The end wall on the robot's side of a wafer pre-aligner, which also carries the exhaust fan. Positions are x/z in mm, from the case's middle and the tool's deck.

- It stands on the base plate at z 10 and ends under the top plate at z 162. Side covers close against it at x ±123.5.
- M3 screws rise 5.5 mm out of the base at x ±34 and ±102, 3 mm behind the outer face.
- Two tie bars end against its inside: M3 at ±119.5/151 and ±119.5/158.
- A driver plate's flange lies inside, with M3 nuts at 97/96 and 97/122.
- Fan, 60 square and 15 thick, inside; filter, 60 square and 8 thick, outside. Both centre on -10/112, with a 57 mm air opening and holes on a 50 mm square. The filter is changed yearly.
- A cable clip inside needs M3 at 70/144.
- The wall is part of the earth path.
- 300 a year, for a clean enclosure at 15 to 40 °C.

Besides closing the case, the plate ties base, bars and driver plate together and holds fan and filter. It is milled from 6061-T6, 247 x 152 x 6 mm, and anodised with screw seats and taps bare for the earth.

The base's screws enter the lower edge, so the thickness has to hold an M3 thread: 6 mm leaves 1.5 mm on each side. The holes have 7 mm of full thread for the 5.5 mm that the screws rise.

The air opening is 57 mm, the same as the fan's own. Fan and filter share one 50 mm square of holes, but each uses its own diagonal. The filter can therefore be changed without loosening the fan. Between opening and threads 5.4 mm remains: 35.4 - 28.5 - 1.5.

Screws to the tie bars and the driver plate go in from outside. Their heads are sunk 3.3 mm, with 2.7 mm of metal beneath.

The part in build123d (millimetres):

```python
"""Far plate."""

import math
from build123d import *

UP = (0, 0, 1)
DOWN = (0, 0, -1)
RIGHT = (1, 0, 0)
FRONT = (0, -1, 0)
BACK = (0, 1, 0)
CUT = Mode.SUBTRACT
WIDTH, CASE_H = 250, 165
BASE_T = 10
TOP_T = 3
COVER_T = 1.5
FAR_T = 6
INNER_X, WALL_TOP = WIDTH / 2 - COVER_T, CASE_H - TOP_T
TIE_W, TIE_H, TIE_PITCH = 8, 15, 7
TIE_X, TIE_Z = INNER_X - TIE_W / 2, WALL_TOP - TIE_H / 2
AXIS_X = -10  # centre line of fan and filter
CORNER_SINK = 3.3
FAN_AT = (AXIS_X, 112)
FAN_PITCH = 50
FAN_HOLE = 57
THREAD = {2.5: (0.45, 2.9, 5, 5.6), 3: (0.5, 3.4, 6.2, 6.72), 4: (0.7, 4.5, 8, 8.96)}
DRILL_POINT = math.tan(math.radians(20)) / 2  # height of a 140 degree point, as a share of the diameter
TAP_MEDIUM = 7
PLATE_X = 85
PLATE_SCREW_X = PLATE_X + 12
CLIP_REACH = 7
FAN_LEAD_Z = 137


def row(count, pitch, middle=0):
    return [middle + (k - (count - 1) / 2) * pitch for k in range(count)]


def pair(pitch, middle=0):
    return row(2, pitch, middle)


def grid(us, vs):
    return [(u, v) for u in us for v in vs]


def shifted(points, by):
    return [(u + by[0], v + by[1]) for u, v in points]


def at_z(points, z):
    return [(x, y, z) for x, y in points]


WALL_SCREW_XS = row(4, 68)
CORNER_HOLES = grid(pair(2 * TIE_X), pair(TIE_PITCH, TIE_Z))
FAN_HOLES, FAN_FILTER_HOLES = (shifted(zip(pair(FAN_PITCH), pair(way * FAN_PITCH)), FAN_AT) for way in (1, -1))
FAN_CLIP_AT = (70, FAN_LEAD_Z + CLIP_REACH)
PLATE_END_HOLES = grid([PLATE_SCREW_X], (96, 122))


def facing(point, way):
    return Plane(point, x_dir=BACK if way[0] else RIGHT, z_dir=way)


def block(xs, ys, zs, mode=Mode.ADD, radius=0, along=UP):
    """A rectangle extruded between limits, its corners rounded as seen along an axis."""
    dx, dy, dz = (abs(high - low) for low, high in (xs, ys, zs))
    wide, high, deep = {UP: (dx, dy, dz), RIGHT: (dy, dz, dx), FRONT: (dx, dz, dy)}[along]
    with BuildSketch(facing([sum(limits) / 2 for limits in (xs, ys, zs)], along)) as outline:
        RectangleRounded(wide, high, radius) if radius else Rectangle(wide, high)
    extrude(outline.sketch, deep / 2, both=True, mode=mode)


def rods(points, way, d, length, mode=Mode.ADD):
    with Locations(*[facing(point, way) for point in points]):
        Cylinder(d / 2, length, align=(Align.CENTER, Align.CENTER, Align.MIN), mode=mode)


def drilled(points, way, d, deep):
    rods(points, way, d, deep, CUT)


def coned(points, way, mouth, d, deep, start=0):
    with Locations(*[facing(point, way).offset(start) for point in points]):
        Cone(mouth / 2, d / 2, deep, align=(Align.CENTER, Align.CENTER, Align.MIN), mode=CUT)


def blind(points, way, d, deep):
    """A hole that ends in the point of a 140 degree drill."""
    drilled(points, way, d, deep)
    coned(points, way, d, 0, DRILL_POINT * d, deep)


def tapped(points, way, size, deep):
    pitch = THREAD[size][0]
    blind(points, way, size - pitch, deep + 2 * pitch)
    drilled(points, way, size, deep)


def cleared(points, way, size, deep):
    drilled(points, way, THREAD[size][1], deep)


def counterbored(points, way, size, deep, sink):
    cleared(points, way, size, deep)
    drilled(points, way, THREAD[size][2], sink)


def end_plate(t):
    """Lies outer face up, at z = 0: x is the case's x reversed, y the height over the tool's deck."""
    block(pair(2 * INNER_X), (BASE_T, WALL_TOP), (-t, 0))
    counterbored(at_z(CORNER_HOLES, 0), DOWN, 3, t, CORNER_SINK)


def from_behind(points):
    return [(-x, z, 0) for x, z in points]

with BuildPart() as plate:
    end_plate(FAR_T)
    tapped([(x, BASE_T, -FAR_T / 2) for x in WALL_SCREW_XS], BACK, 3, TAP_MEDIUM)
    counterbored(from_behind(PLATE_END_HOLES), DOWN, 3, FAR_T, CORNER_SINK)
    drilled(from_behind([FAN_AT]), DOWN, FAN_HOLE, FAR_T)
    drilled(from_behind([*FAN_HOLES, *FAN_FILTER_HOLES, FAN_CLIP_AT]), DOWN, 3, FAR_T)

result = plate.part
```
